- Lifts the top of a pool cleaner's head so that it lands on its foot; at least 0.3 N of lift in water to 3 m deep.
- Datum: the front lower corner of the pocket's widest outline, carried to the body's mid-plane; rearward and up positive.
- Pocket, at that outline, 37 mm out (the walls close in by 0.4 mm toward the mid-plane): flat floor; roof an arc of 178.6 mm radius centred at (90.5, -154). A round collar crosses the rear: on the mid-plane it meets the floor at 59 mm and leans back at 45 degrees.
- Two side covers close the pocket, 65 mm apart inside at the front corner and 68 mm at the rear.
- Each cover has two legs, 8 mm wide, along floor and roof. They stand 2.5 mm off the pocket's outline at mid-width and up to 2.9 mm near the covers.
- No fasteners, no rattle. Chlorinated water. 40,000 a year.

The pocket is small, so the float fills what the collar leaves of it. The result is a wedge about 66 mm wide with a mean section near 655 mm², or 43.5 cm³. That displaces 0.43 N of water, and light foam takes little of it back.

Closed-cell polyethylene foam needs no skin or seal, as a hollow shell would. A leak can't fill it. Depth squeezes it a little, so the lift at 3 m has to be tested.

At mid-width the foam lies 2.3 mm inside the pocket's widest outline. The covers' legs stand 2.5 mm off there, so they pinch the foam by 0.2 mm and keep it still. The sides taper by 1 degree from the middle, where the mould parts, and the long edges are rounded to 2.5 mm.

CAD program (CadQuery, mm):

```python
"""Float. Closed-cell foam high in the bumper, which with the counterweight rights the head under water.
The brief's datum lies at (0, 28.5, 172) here; X runs across the body, Y rearward and Z up."""

import math
import cadquery as cq

DRAFT = 0.6
LEAN, TUBE_Z = math.radians(45), 38
WALL = 2
CAGE_HALF = 37
LOUVRES, LOUVRE_Z, LOUVRE_PITCH = 5, 59, 28
BUMPER_CENTRE, BUMPER_R = (119, 18), 181
COLLAR_R = 32.8
FLOAT_HALF, FLOAT_GAP, FLOAT_EDGE = 33.2, 2.3, 2.5
TAN_DRAFT = math.tan(math.radians(DRAFT))


def on_tube(s, up=0):
    """The (y, z) of a point at station s, up from the tube's axis toward the bumper."""
    return (
        s * math.cos(LEAN) - up * math.sin(LEAN),
        TUBE_Z + s * math.sin(LEAN) + up * math.cos(LEAN),
    )


def on_bumper(degrees, r=BUMPER_R):
    a = math.radians(degrees)
    return BUMPER_CENTRE[0] + r * math.cos(a), BUMPER_CENTRE[1] + r * math.sin(a)


# The centres of the rounded corners lie FLOAT_EDGE inside the float's sides
inset = FLOAT_GAP + FLOAT_EDGE
floor_z = LOUVRE_Z + (LOUVRES - 1) * LOUVRE_PITCH + WALL / 2 + inset
roof_r = BUMPER_R - WALL - CAGE_HALF * TAN_DRAFT - inset
collar_up = COLLAR_R + FLOAT_EDGE

# Front corner, between the top louvre and the bumper
front = (BUMPER_CENTRE[0] - math.sqrt(roof_r**2 - (floor_z - BUMPER_CENTRE[1]) ** 2), floor_z)

# Lower rear corner, between the top louvre and the collar
heel = on_tube((floor_z - TUBE_Z - collar_up * math.cos(LEAN)) / math.sin(LEAN), collar_up)

# Upper rear corner, between the collar and the bumper
cy, cz = BUMPER_CENTRE[0], BUMPER_CENTRE[1] - TUBE_Z
centre_s = cy * math.cos(LEAN) + cz * math.sin(LEAN)
centre_up = cz * math.cos(LEAN) - cy * math.sin(LEAN)
peak = on_tube(centre_s + math.sqrt(roof_r**2 - (collar_up - centre_up) ** 2), collar_up)

result = (
    cq.Workplane("YZ")
    .moveTo(*front)
    .lineTo(*heel)
    .lineTo(*peak)
    .threePointArc(on_bumper(105, roof_r), front)
    .close()
    .offset2D(FLOAT_EDGE)
    .extrude(FLOAT_HALF, taper=1)
    .mirror("YZ", union=True)
)
```
